Joining a robot's roll reducer to its forearm, this hollow link turns ±190° with up to 34 N m and carries about 46 N m of bending at rest; 3,000 are needed a year, sealed to IP67. With the reducer's output face as zero and forward positive, the output is 54 mm across with twelve M3 threads on a 40 mm circle and a 3 mm dowel slot at 15°; a fixed 64 mm ring lies behind it from -3 to -13 mm, then a fixed 80 mm flange, with screw heads 3 mm high on its front, and a spigot as wide, to -39 mm, where a housing face begins, and an 80 x 90 x 6 lip seal runs there at -21 to -15 mm. The forearm starts at 65 mm, about 101 mm across, with a 52 mm pilot bore, holes for M5 at (±20, ±24) mm and a 4 mm dowel slot at (32, 0), and a coil of leads reaching 44 mm from the axis must fit between.

The coil asks for a wide chamber between two smaller openings, which a core can form in one piece. So the neck is A356, gravity cast round a sand core and aged to T6. The chamber is about 90 mm across inside a wall of about 5 mm.

A 7 mm web bolts to the output. Twelve M3 at 1.6 kN hold 12 × 1.6 × 0.12 × 20 = 46 N m by friction, above the 34 N m peak. Their heads reach 22.8 mm from the axis, so the front opening is 47 mm wide to let them and a driver through.

The front wall is 14 mm thick for M5 threads 10 mm deep, and carries a 52 mm spigot for the forearm. Behind, a skirt holds the seal and runs back over the spigot to 1 mm from the housing. Both dowels are pressed into the neck, so nothing is forced into the reducer. A shallow groove runs round the outside.

The heavy front wall may hide a void, so the first castings are radiographed.

The part in CadQuery (millimetres):

```python
"""Forearm neck. Its axis is z, which points forward; the reducer's output face is at z = 110."""

import math
import cadquery as cq

PITCH = {3: 0.5, 4: 0.7, 5: 0.8, 6: 1, 8: 1.25, 10: 1.5, 12: 1.75}
CLEAR = {3: 3.4, 4: 4.5, 5: 5.5, 6: 6.6, 8: 9, 10: 12}
FIT = 0.03
PRESS = 0.02
MARK_D, MARK_DEPTH = 2.5, 0.6  # a pair of drilled marks lines up at the zero of each axis
J4_SEAT = 90
NECK_Y, NECK_R = (72, 175), (48.5, 50.5)
NECK_SEAM = (48.7, 100, 1.1)  # radius of its floor, start and width
NECK_SPOTS = [(x, z) for x in (-20, 20) for z in (-24, 24)]
SEAL_W = 6
J4_D = 80
J4_OUT = 20
J4_OUT_D = 54
J4_OUT_PCD = 40
J4_SEAL_D = 90
AXIS = (0, 0, 0), (0, 1, 0)


def polar(r, angle):
    return r * math.cos(math.radians(angle)), r * math.sin(math.radians(angle))


def broken(profile):
    """The corners (r, z) of a turned section; a third figure at a corner is its chamfer."""
    points = []
    for before, corner, after in zip(profile[-1:] + profile[:-1], profile, profile[1:] + profile[:1]):
        here = cq.Vector(*corner[:2])
        ends = [here + (cq.Vector(*p[:2]) - here).normalized() * corner[2] for p in (before, after)] if len(corner) > 2 else [here]
        points += [(p.x, p.y) for p in ends]
    return points


def half_section(profile):
    """A turned section, ready to revolve about z."""
    return cq.Workplane("XZ").polyline(broken(profile)).close()


def groove(floor, start, width):
    return half_section([(floor, start), (floor + 2, start), (floor + 2, start + width), (floor, start + width)])


NECK_WEB, NECK_PILOT, NECK_MOUTH, NECK_EYE = (J4_SEAT + J4_OUT, J4_SEAT + J4_OUT + 7), 52, 47, 22
J4_SEAL_Y = J4_SEAT - 1  # its lip runs on the reducer's steel flange
NECK_ROOM = [(0, NECK_WEB[0] + 9), (NECK_MOUTH / 2 + 1, NECK_WEB[0] + 9), (30, NECK_WEB[0] + 6.2), (44.5, NECK_WEB[0] + 6.2, 3), (45.5, NECK_Y[1] - 14, 3), (0, NECK_Y[1] - 14)]
NECK_PROFILE = [(NECK_R[0], NECK_Y[0], 0.5), (NECK_R[1], NECK_Y[1] - 20), (NECK_R[1], NECK_Y[1], 0.5), (NECK_PILOT / 2 - FIT / 2, NECK_Y[1]), (NECK_PILOT / 2 - FIT / 2, NECK_Y[1] + 4, 0.5),
                (NECK_MOUTH / 2, NECK_Y[1] + 4, 0.5), (NECK_MOUTH / 2, NECK_WEB[1]), (NECK_EYE / 2, NECK_WEB[1]), (NECK_EYE / 2, NECK_WEB[0]),
                (J4_OUT_D / 2, NECK_WEB[0]), (J4_OUT_D / 2, NECK_WEB[0] - 2, 0.5), (J4_D / 2 + 1.5, NECK_WEB[0] - 2), (J4_D / 2 + 1.5, J4_SEAL_Y + SEAL_W),
                (J4_SEAL_D / 2, J4_SEAL_Y + SEAL_W), (J4_SEAL_D / 2, NECK_Y[0], 0.5)]
SMALL_DOWEL, LINK_DOWEL, J4_DOWEL_SPOT, NECK_DOWEL_SPOT = (3, 10), (4, 12), polar(J4_OUT_PCD / 2, 15), (32, 0)
J4_DOWEL_IN = 4.5

neck = (
    half_section(NECK_PROFILE).revolve(360, *AXIS)
    .cut(half_section(NECK_ROOM).revolve(360, *AXIS))
    .cut(groove(*NECK_SEAM).revolve(360, *AXIS))
)

output_face = cq.Workplane("XY", origin=(0, 0, NECK_WEB[0]))
forearm_face = cq.Workplane("XY", origin=(0, 0, NECK_Y[1]))

# output screws
neck = neck.cut(output_face.polarArray(J4_OUT_PCD / 2, 0, 360, 12).circle(CLEAR[3] / 2).extrude(NECK_WEB[1] - NECK_WEB[0]))

# forearm screws: the thread, then the run-out of its core
neck = neck.cut(forearm_face.pushPoints(NECK_SPOTS).circle(5 / 2).extrude(-10))
neck = neck.cut(forearm_face.pushPoints(NECK_SPOTS).circle((5 - PITCH[5]) / 2).extrude(-(10 + 2 * PITCH[5])))

# output dowel
neck = neck.cut(output_face.pushPoints([J4_DOWEL_SPOT]).circle((SMALL_DOWEL[0] - PRESS) / 2).extrude(J4_DOWEL_IN + 0.5))

# forearm dowel
neck = neck.cut(forearm_face.pushPoints([NECK_DOWEL_SPOT]).circle((LINK_DOWEL[0] - PRESS) / 2).extrude(-8))

# J4 mark, drilled from 1 above the face
neck = neck.cut(cq.Workplane("XZ", origin=(0, -NECK_R[0] - 1, NECK_Y[0] + 4)).circle(MARK_D / 2).extrude(-(MARK_DEPTH + 1)))

result = neck
```
